Each elevon of a small drone is turned straight from a servo on its hinge line, yet the wing with its elevon must slide off outboard by hand, without tools. The servo's output is 2.8 mm across with 12 teeth and 3.5 mm long; it starts 0.95 mm inside the fuselage's face and passes a 4.9 mm bore there. The face is square to the hinge line, which is swept back 10.5 degrees. The elevon's hard end is cut parallel to the drone's centreline: it begins about 6 mm outside that face at the axis, and 7.5 mm outside it 8.4 mm behind the axis. It has two parallel lands, 4 mm over, 2 mm wide and 6 mm long, centred 9.7 mm outboard of the face and 8.4 mm behind the axis. Design the link between them for 6 mN m without free play, 20 degrees of travel each way and a wing that shifts a little along the hinge; 200 a year, half for each side.

A fork answers both needs: it holds the elevon in rotation and leaves it free to slide out. Printed PA12 is springy enough for the jaws, and the gap between them is broached.

- The gap is 3.64 mm for lands of 4 mm, so each jaw is sprung open by 0.18 mm and there is no play. Each jaw presses with an estimated 11 N, still to be measured. The load asks only 6 / 8.4 = 0.7 N there.
- The jaws are 1.2 mm thick. The slot runs inboard behind the hub, which gives them about 5.7 mm of free length and keeps the strain near 1 per cent. Nylon relaxes in time, so the grip will fall somewhat.
- The jaws' ends are flared to lead the lands in.
- The 4.4 mm hub passes the bore with 0.25 mm all round. Its socket is broached to a light press on the teeth, and a screw from outboard secures it.
- It is the same above and below the axis, so one piece serves both sides.

CAD program (build123d, mm):

```python
"""Coupler. A fork on the servo's output, whose two sprung jaws grip the lands of the elevon's root; x is the hinge axis. One piece serves both sides.

x, also called u, runs outboard from the fuselage's face, y forward and z up. v and station are distances behind the axis.
SHOULDER_X and ELEVON_ROOT_X are the distances of the fuselage's face and the elevon's end from the drone's centreline, at the axis."""

import math
from build123d import *

WALL = 0.8  # printed nylon shells
PLAY = 0.2  # on each side, between printed pieces that slide
FIT = 0.3  # in all, round a bought part in a printed seat
HINGE_SWEEP = 10.5
ELEVON_ROOT_X = 23.5
SHOULDER_X = 17.7
HUB_D = 4.4
COUPLER_GAP = 0.4
TAB_V, TAB_REACH = (1.4, 13.4), 12.3
JAW, JAW_FROM, JAW_GRIP, JAW_FLARE = 1.2, 4, 0.18, (0.4, 0.7)  # each jaw is sprung open by its grip, and presses with 11 N; flare: height, length
LAND = (2, 6, 4)
OUTPUT_LENGTH = 3.5
SERVO_PLAY = FIT / 2
SPLINE_D, SPLINE_ROOT, SPLINE_TEETH, SPLINE_PRESS = 2.8, 2.4, 12, 0.08  # the servo maker's output spline
SERVO_TOP = -WALL - SERVO_PLAY
HORN_SEAT, HORN_SCREW = 3.9, 1.2


def sin(angle):
    return math.sin(math.radians(angle))


def cos(angle):
    return math.cos(math.radians(angle))


def block(x, station, z, mode=Mode.ADD):
    with Locations((sum(x) / 2, -sum(station) / 2, sum(z) / 2)):
        Box(*(abs(b - a) for a, b in (x, station, z)), mode=mode)


def round_x(d, x, station, z, mode=Mode.ADD):
    with Locations((sum(x) / 2, -station, z)):
        Cylinder(d / 2, abs(x[1] - x[0]), rotation=(0, 90, 0), mode=mode)


def lead_in(d, at, way, size=0.3):
    """A chamfer at the mouth of a hole that runs from a point along a direction."""
    with Locations(Plane(at, z_dir=way).location):
        Cone(d / 2 + size, d / 2, size, align=(Align.CENTER, Align.CENTER, Align.MIN), mode=Mode.SUBTRACT)


def about(middle, size):
    return (middle - size / 2, middle + size / 2)


def across(station):
    return Plane.XZ.offset(station)


def polygon(plane, corners):
    return Face(Wire.make_polygon([plane.from_local_coords(c) for c in corners]))


def profile(corners, x=0):
    """A face through (station, z) corners, square to the hinge axis."""
    return polygon(Plane.YZ.offset(x), [(-s, z) for s, z in corners])


def spline(less=0):
    """The corners of a servo output's serration; a socket is a little less."""
    step = 180 / SPLINE_TEETH
    return [((d - less) / 2 * cos(k * step), (d - less) / 2 * sin(k * step)) for k, d in enumerate((SPLINE_D, SPLINE_ROOT) * SPLINE_TEETH)]


def drive_socket(plane, depth):
    """Cuts the socket for a servo's output. It is broached to a light press fit, and goes on at the tooth nearest to neutral."""
    extrude(polygon(plane, spline(SPLINE_PRESS)), depth, dir=plane.z_dir, mode=Mode.SUBTRACT)
    lead_in(SPLINE_D - 0.4, plane.origin, plane.z_dir, 0.4)


def along_hinge(x, v):
    """The u at which a line parallel to the centreline passes v."""
    return (x - SHOULDER_X + v * sin(HINGE_SWEEP)) / cos(HINGE_SWEEP)


front, rear = TAB_V
radius, root, gap = (rear - front) / 2, ELEVON_ROOT_X - 0.3, LAND[2] / 2 - JAW_GRIP
bevel = (-HUB_D / 2 * sin(35), HUB_D / 2 * cos(35))
outboard_of_root = polygon(Plane.XY, [(along_hinge(root, 0), 0), (along_hinge(root, rear + 1), -rear - 1), (2 * TAB_REACH, -rear - 1), (2 * TAB_REACH, 0)])
with BuildPart() as flare:  # lead-in round the jaws' ends
    height, length = JAW_FLARE
    with BuildSketch(Plane.XZ):
        Polygon((radius - 2 * length, -height), (radius + length, -height), (radius + length, 2 * height), align=None)
    revolve(axis=Axis.Z)
    block((-2 * radius, 0), about(0, 4 * radius), about(0, 6 * height), Mode.SUBTRACT)
upper = flare.part.moved(Pos(TAB_REACH - radius, -front - radius, gap))
with BuildPart() as slot:  # behind the hub it runs on inboard, which gives the jaws their length
    block((0, TAB_REACH + 1), (0, rear + 1), (-gap, gap))
    add([upper, upper.mirror(Plane.XY)])
    extrude(outboard_of_root, HUB_D, both=True, mode=Mode.INTERSECT)
    with BuildSketch(across(HUB_D / 2)):
        with Locations((JAW_FROM, 0)):
            RectangleRounded(TAB_REACH, 2 * gap, 1, align=(Align.MIN, Align.CENTER))
    extrude(amount=rear)
with BuildPart() as coupler:
    outside = gap + JAW
    body = [bevel, (front, outside), (rear, outside), (rear, -outside), (front, -outside), (bevel[0], -bevel[1])]
    extrude(profile(body, COUPLER_GAP), TAB_REACH, dir=(1, 0, 0))
    round_x(HUB_D, (SERVO_TOP + PLAY, TAB_REACH), 0, 0)
    with BuildSketch() as outline:
        Polygon((-1, HUB_D), (-1, -rear), (TAB_REACH - radius, -rear), (TAB_REACH - radius, -front), (along_hinge(root, front), -front), (along_hinge(root, -HUB_D), HUB_D), align=None)
        with Locations((TAB_REACH - radius, -front - radius)):
            Circle(radius)
    extrude(amount=HUB_D, both=True, mode=Mode.INTERSECT)
    add(slot.part, mode=Mode.SUBTRACT)
    # socket and screw seat
    drive_socket(Plane.YZ.offset(SERVO_TOP + PLAY), OUTPUT_LENGTH - PLAY)
    round_x(HORN_SCREW + 0.2, (0, HORN_SEAT), 0, 0, Mode.SUBTRACT)
    round_x(2.6, (HORN_SEAT, along_hinge(ELEVON_ROOT_X, 2)), 0, 0, Mode.SUBTRACT)

result = coupler.part
```
